- An inclined conveyor turns about a vertical pivot. Two of these props, one per side, hold it up from level arms fixed to the pivot.
- Position: 860 from the pivot, measured along the arm.
- Below: the arm, a hollow section 40 wide. Its top is flat for 28, between corners rounded to a radius of 6.
- Above: the conveyor's side channel, rising at 22.5° away from the pivot. Its lower flange is 40 wide and directly over the arm: 30 is flat, and the 10 farthest from the conveyor's middle is the bend up to the web, with an outside radius of 10. At this radius the flat is 377 above the arm's top.
- Load per prop: 3 kN downward if the wheels at the conveyor's far end carry nothing, and 520 N sideways from the turning drive at starting.
- Indoors, dusty.
- 24 a year.

The prop is a short column with a little sideways bending. In 40 x 40 x 3 hollow section, 3 kN makes about 7 MPa. The 520 N sideways, with both ends welded, adds 520 × 377 ÷ 2 = 98 N·m, or about 21 MPa. So the neighbours choose the section more than the load does: 40 mm matches both the arm and the flange, and each wall of the tube stands over steel.

The lower end is sawn square. The upper one is mitred at 22.5°, so it lies along the sloping flange without a wedge. It doesn't touch all round, though: the wall farthest from the conveyor's middle stands under the channel's bend, with a gap of 3 mm at the wall's inner face and 10 mm at its outer one. At the foot, both side walls stand over the arm's rounded corners, with a gap of 1 to 6 mm. The bending sum counts on all four walls, so these grooves must be filled with weld at least as thick as the 3 mm wall; a plain fillet across the gap won't do. The centre line is 377 mm long; the edge away from the pivot is about 17 mm longer than the near one.

The mitre is symmetrical from side to side, so the same piece serves left and right. It is mild steel, welded in and painted with the conveyor's frame.

The model, in build123d:

```python
"""Slew strut. It lies along x, with the middle of its lower end at the origin; y points away from the pivot."""

from math import cos, radians, tan
from build123d import *

LIGHT_TUBE = (40, 40, 3)
BASE_TUBE = (80, 80, 4)
ARM_TUBE = (40, 80, 3)
SIDE_H = 180
INCLINE_SLOPE = 22.5
INCLINE_Z = 440
BASE_Z = 100
SLEW_PLATE_T = 10
SLEW_H = 82
SLEW_Z = BASE_Z + BASE_TUBE[1] / 2 + SLEW_PLATE_T
TURNTABLE_TOP = SLEW_Z + SLEW_H + SLEW_PLATE_T
STRUT_R = 860
ON_FLOOR = (Align.CENTER, Align.CENTER, Align.MIN)


def rod(d, start, way, length, mode=Mode.ADD):
    """A round feature on the part in hand."""
    with Locations(Plane(start, z_dir=way)):
        Cylinder(d / 2, length, align=ON_FLOOR, mode=mode)


def drill(d, start, way, depth):
    rod(d, start, way, depth, Mode.SUBTRACT)


def incline_height(r, above=0):
    """The height at radius r of the line that runs so far above the incline's middle."""
    return INCLINE_Z + r * tan(radians(INCLINE_SLOPE)) + above / cos(radians(INCLINE_SLOPE))


STRUT_L = incline_height(STRUT_R, -SIDE_H / 2) - TURNTABLE_TOP - ARM_TUBE[1]
section = LIGHT_TUBE
length = STRUT_L
holes = ()
mitre = INCLINE_SLOPE

w, h, wall = section
with BuildPart() as bar:
    with BuildSketch(Plane.YZ):
        RectangleRounded(w, h, 2 * wall)
        RectangleRounded(w - 2 * wall, h - 2 * wall, wall, mode=Mode.SUBTRACT)
    extrude(amount=length + (w if mitre else 0))
    if mitre:
        split(bisect_by=Plane((length, 0, 0), z_dir=(-1, tan(radians(mitre)), 0)))
    for hole in holes:
        drill(*hole)

result = bar.part
```
